A small air piston needs a soft front stop, and the air that drives it back has to get past that stop. Take the flat rear face of the outer pole as zero and measure rearward.

The pole's bore is 14.9 mm. The body has a seat of 21.2 mm diameter around the stop. At 1.2 mm the end of the cylinder wall faces the pole; this wall is 16 mm inside and 18 mm outside. Round it, a ring channel from 18 to 21.2 mm runs back to 2.45 mm, where air enters by a 1.2 mm hole.

The piston's shoulder, 14.3 to 15.75 mm in diameter, must land at 1.2 mm with up to 140 N. Air must flow from channel to bore even while it rests there, and the stop must not be drawn into the bore. It meets grease at -10 to 60 °C, 20 times a minute. 3,000 a year.

The stop is a flat ring, 14.9 to 21 mm in diameter and 1.2 mm thick, trapped between pole and cylinder wall. It needs no other fixing.

Twelve slits, 1 mm wide and 0.5 mm deep, cross the rear face from channel to bore. Together they have 6 mm², against 1.1 mm² in the supply hole, so they don't throttle it. They stay open under the piston's shoulder. What remains for the shoulder is 15.4 mm², so 140 N gives about 9 MPa. TPU of 95 Shore A suits that load, and it stands grease and repeated knocks.

A ridge 0.6 mm high stands on the outer part, from 18.4 mm outward. It reaches into the channel round the outside of the cylinder wall, so the ring can't slip inward. Above it the channel stays open.

Slits and ridge are on one side and the other is flat. A simple injection mould, parted at the flat face, forms them all.

The part in FreeCAD (millimetres):

```python
"""Ring damper."""

import FreeCAD as App
import Part
from FreeCAD import Vector

LEAD = 0.3  # lead-in chamfer
CHANNEL_W = 1.6
POLE_BORE = 14.9
DAMPER_D, DAMPER_SEAT_D, DAMPER_T = 21, 21.2, 1.2
RIDGE_W, RIDGE_H = 1.3, 0.6
SLITS, SLIT_W, SLIT_DEPTH = 12, 1, 0.5
CHANNEL_R = (DAMPER_SEAT_D - CHANNEL_W) / 2


def half_section(*points):
    """The face of a round piece, from (diameter, z) corners."""
    corners = [Vector(d / 2, 0, z) for d, z in points]
    return Part.Face(Part.makePolygon(corners + corners[:1]))


ridge, top = DAMPER_D - 2 * RIDGE_W, DAMPER_T + RIDGE_H
section = half_section(
    (POLE_BORE, 0),
    (DAMPER_D, 0),
    (DAMPER_D, top),
    (ridge + 2 * LEAD, top),
    (ridge, DAMPER_T),
    (POLE_BORE, DAMPER_T),
)
damper = section.revolve(Vector(0, 0, 0), Vector(0, 0, 1), 360)

# Slits lead the release air from the ring channel into the bore
slit_l = DAMPER_D - POLE_BORE
slit = Part.makeBox(
    slit_l, SLIT_W, top,
    Vector(CHANNEL_R - slit_l / 2, -SLIT_W / 2, DAMPER_T - SLIT_DEPTH),
)
damper = damper.cut(
    [slit.rotated(Vector(0, 0, 0), Vector(0, 0, 1), i * 360 / SLITS) for i in range(SLITS)]
)

result = damper
Part.show(result)
```
